This part is the backbone of a guitar capo. It carries a rubber-covered string face and the hinges of a jaw and a lever. Datum: the jaw's hinge axis, with x along the string face and y towards it.

- Lever's hinge axis: 37 mm from the datum, 64° below x.
- Both arms have forks with 4.65 mm slots that straddle this part. They turn on hardened 2 m6 dowels, 9 mm long, which must not wander.
- The rubber cover has a 5.2 (in y) × 4.2 mm bore centred on y = 20.2. It must grip, and runs straight from x = 10 to 72.5, hiding this part's end.
- The guitar's neck fills x = 13 to 71 below y = 15.
- The lever stops shut on the neck-side face, 2.75 mm from its hinge axis; 0.05 mm of error turns the stop by up to 2°. It stops open on this part's end, 3.5 mm past that axis.
- Load: 60 N away from the neck at x = 42; no lasting bend at 100 N.
- Sweaty hands; 50,000 a year.

One bright S355 bar does the whole job with a single bend. Its width of 4.5 mm leaves 0.15 mm of play in the forks, and its depth of 5.5 mm stretches the cover by 0.3 mm.

The worst section is the bend: 100 N × 46 mm = 4600 N·mm on a modulus of 22.7 mm³ is 202 MPa, and about 250 on the inside of the curve, against a yield of 355. The bar is annealed, then bent through 116° at a centre-line radius of 10 mm, which keeps the inside at 1.3 bar depths.

Both hinge holes are reamed to 1.98 mm, so the dowels press in and stay. The jig seats on the neck-side face, because the lever's hole must lie within a position of 0.06 mm from it. The string arm is 65 mm long and ends 1.4 mm inside the cover. The edges are rounded, the ends tumbled, and the bar is nickel plated against sweat.

CAD program (CadQuery, mm):

```python
"""Frame."""

from math import cos, radians, sin
import cadquery as cq

FRAME_DEPTH, FRAME_WIDTH, FRAME_EDGE = 5.5, 4.5, 0.5
FRAME_ANGLE, FRAME_RADIUS = 64, 10  # between the arms; centre line of the bend
BEND_TO_PIVOT, PIVOT_SPACING, FRAME_TAIL = 6.5, 37, 3.5
STRING_ARM = 65  # ends inside the sleeve
END_BREAK = 0.4  # tumbled ends
PIN_SEAT = 1.98  # reamed
SIDE_ARM = cq.Vector(cos(radians(FRAME_ANGLE)), -sin(radians(FRAME_ANGLE)), 0)
LEVER_PIVOT = SIDE_ARM * PIVOT_SPACING


def frame_line():
    """The frame's centre line, from the lever's end to the end of the string arm."""
    start = SIDE_ARM * (PIVOT_SPACING + FRAME_TAIL)
    bend = SIDE_ARM * -BEND_TO_PIVOT
    return (
        cq.Workplane("XY")
        .moveTo(start.x, start.y)
        .lineTo(bend.x, bend.y)
        .tangentArcPoint(
            (
                FRAME_RADIUS * sin(radians(FRAME_ANGLE)),
                FRAME_RADIUS * (1 + cos(radians(FRAME_ANGLE))),
            ),
            relative=True,
        )
        .hLine(STRING_ARM)
        .wire()
        .val()
    )


def bar(path, depth, width, edge):
    """Bar with rounded edges, along a path in the XY plane."""
    section = cq.Sketch().rect(width, depth).vertices().fillet(edge).reset()
    plane = cq.Plane(
        origin=(SIDE_ARM * (PIVOT_SPACING + FRAME_TAIL)).toTuple(),
        xDir=(0, 0, 1),
        normal=(SIDE_ARM * -1).toTuple(),
    )
    return cq.Workplane(plane).placeSketch(section).sweep(path)


frame = (
    bar(frame_line(), FRAME_DEPTH, FRAME_WIDTH, FRAME_EDGE)
    .faces(">X or <Y")
    .edges()
    .fillet(END_BREAK)
    .copyWorkplane(cq.Workplane("XY", origin=(0, 0, FRAME_WIDTH / 2)))
    .pushPoints([(0, 0), (LEVER_PIVOT.x, LEVER_PIVOT.y)])
    .hole(PIN_SEAT)
)

result = frame
```
